- Front door of a starter cabinet, flush with its frame, carrying the operator's devices. Datum: middle of the width (x), front face (y), base (z).
- Frame opening: x = ±176, z = 22 to 723. Behind its edge runs a gutter 22 deep. The gutter's lip, edge at y = 7, presses an 8 mm foam seal by 2.5.
- Hinge axis: x = −165, y = 7. Supports 4 thick at z = 69, 90.5, 654 and 675.5 fill the space from 4 right of the axis back to the gutter. Swing 105°.
- 22 mm lamps: x = −81, 9, 99 at z = 533. 22 mm buttons: x = −36, 54 at z = 467.
- Meters: x = −60.5, 78.5 at z = 606; windows 64 × 31, M3 studs 69 apart, bezels 74 × 41.
- Lock: x = 131, z = 372.5, body 20 × 72 with round ends.
- Nameplate: 2.4 mm rivets at x = −31, 49, z = 648.5, 687.5.
- Indoors, IP30. 1,200 a year.

The door must be stiff enough to press a seal, yet swing inside its own frame. I fold a pan from 1.5 mm DC01, 348 × 697 mm, which leaves 2 mm all round. Its four flanges are 15 mm deep and stand in the gutter with 7 mm behind them.

On opening, the left flange would swing into the hinge supports. Four notches, 7 mm high, cut it back to 8 mm there. They pass the 4 mm supports with 1.5 mm above and below, and 0.7 mm remains at 105°.

The laser cuts every opening with the outline, so no press tools are needed. Lamps and buttons get 22.5 mm holes. The meters' studs stand only 2 mm outside their 65 × 32 windows, and round holes would leave a 0.3 mm bridge. So a 3.4 mm slot runs across each window and takes both studs; the bezel hides it.

The door is powder-coated once everything that is welded to it is on.

The model, in CadQuery:

```python
"""Door. A pan with four flanges; the middle of its face is the origin, the outside is +z."""

import cadquery as cq

SKIN = 1.5  # roof, floor and door
BEND = 2 * SKIN  # the room that a bend of door or body takes
CLEAR = {3: 3.4, 4: 4.5, 5: 5.5, 6: 6.6, 8: 9}  # clearance holes by thread
WIDTH, HEIGHT = 400, 745
STILE, HEAD = 24, 22  # front frame beside the door, and above and below it
OPENING_X = WIDTH / 2 - STILE
GAP = 2
DOOR_W, DOOR_H = 2 * (OPENING_X - GAP), HEIGHT - 2 * (HEAD + GAP)
DOOR_FLANGE, CORNER_GAP = 15, 0.2
HINGE_Z = (80, HEIGHT - 80)
EYE_T = 4
NOTCH_W, NOTCH_Y = EYE_T + 3, 8  # in the door's flange: the width, and what is left of the flange
KNUCKLE_L = 16
THRUST_T, HINGE_PLAY = 1, 0.5
HINGE_TOP, HINGE_BOTTOM = KNUCKLE_L / 2 + HINGE_PLAY + EYE_T, -KNUCKLE_L / 2 - THRUST_T - EYE_T  # from the middle of the knuckle
HINGE_LUG_Z = [z + up for z in HINGE_Z for up in (HINGE_BOTTOM + EYE_T / 2, HINGE_TOP - EYE_T / 2)]
GROUP_X = 9  # the devices stand symmetric about this line
NAME_Z = 668
NAME_RIVETS = (80, 39)
RIVET_HOLE = 2.5
METER_Z = 606
METER_PITCH = 139
METER_WINDOW = (64, 31)
METER_STUDS = 69
DEVICE_PITCH, LAMP_Z, BUTTON_Z = 90, 533, 467
DEVICE_HOLE = 22.5
METER_X = [GROUP_X + k * METER_PITCH / 2 for k in (-1, 1)]  # ammeter, voltmeter
LAMP_X = [GROUP_X + k * DEVICE_PITCH for k in (-1, 0, 1)]  # starting, running, stopped
BUTTON_X = [GROUP_X + k * DEVICE_PITCH / 2 for k in (-1, 1)]  # start, stop
LOCK_X, LOCK_Z = 131, HEIGHT / 2
CUP_W = 20
CUP_L = 72


def corners(size):
    return [(i * size[0] / 2, j * size[1] / 2) for i in (-1, 1) for j in (-1, 1)]


def folded(plane, across, along):
    """A sheet with a flange down each side, with square bends of inside radius SKIN."""
    outer, inner, bend = across / 2, across / 2 - SKIN, across / 2 - BEND
    return (
        cq.Workplane(plane)
        .moveTo(outer, -DOOR_FLANGE)
        .lineTo(outer, -BEND)
        .tangentArcPoint((bend, 0), relative=False)
        .lineTo(-bend, 0)
        .tangentArcPoint((-outer, -BEND), relative=False)
        .lineTo(-outer, -DOOR_FLANGE)
        .lineTo(-inner, -DOOR_FLANGE)
        .lineTo(-inner, -BEND)
        .tangentArcPoint((-bend, -SKIN), relative=False)
        .lineTo(bend, -SKIN)
        .tangentArcPoint((inner, -BEND), relative=False)
        .lineTo(inner, -DOOR_FLANGE)
        .close()
        .extrude(along / 2 - BEND, both=True)
    )


# beyond the bends the flanges run on and close the corners
flanges = (
    cq.Workplane("XY", origin=(0, 0, -BEND))
    .rarray(1, DOOR_H - SKIN, 1, 2)
    .rect(DOOR_W, SKIN)
    .extrude(BEND - DOOR_FLANGE)
    .rarray(DOOR_W - SKIN, 1, 2, 1)
    .rect(SKIN, DOOR_H - 2 * (SKIN + CORNER_GAP))
    .extrude(BEND - DOOR_FLANGE)
)

openings = (
    cq.Workplane("XY", origin=(0, -HEIGHT / 2, 0))
    .pushPoints([(x, LAMP_Z) for x in LAMP_X] + [(x, BUTTON_Z) for x in BUTTON_X])
    .circle(DEVICE_HOLE / 2)
    .extrude(-SKIN)
    .pushPoints([(x, METER_Z) for x in METER_X])
    .rect(METER_WINDOW[0] + 1, METER_WINDOW[1] + 1)
    .extrude(-SKIN)
    .pushPoints([(x, METER_Z) for x in METER_X])
    .slot2D(METER_STUDS + CLEAR[3], CLEAR[3])
    .extrude(-SKIN)
    .pushPoints([(GROUP_X + x, NAME_Z + z) for x, z in corners(NAME_RIVETS)])
    .circle(RIVET_HOLE / 2)
    .extrude(-SKIN)
    .pushPoints([(LOCK_X, LOCK_Z)])
    .slot2D(CUP_L + 0.5, CUP_W + 0.5, 90)
    .extrude(-SKIN)
)

# notches that pass the hinge lugs
notches = (
    cq.Workplane("YZ", origin=(-DOOR_W / 2, 0, 0))
    .pushPoints([(z - HEIGHT / 2, -DOOR_FLANGE) for z in HINGE_LUG_Z])
    .rect(NOTCH_W, 2 * (DOOR_FLANGE - NOTCH_Y))
    .extrude(SKIN)
    .edges("|X")
    .fillet(SKIN)
)

door = (
    folded("XZ", DOOR_W, DOOR_H)
    .union(folded("YZ", DOOR_H, DOOR_W))
    .union(flanges)
    .cut(openings)
    .cut(notches)
)

result = door
```
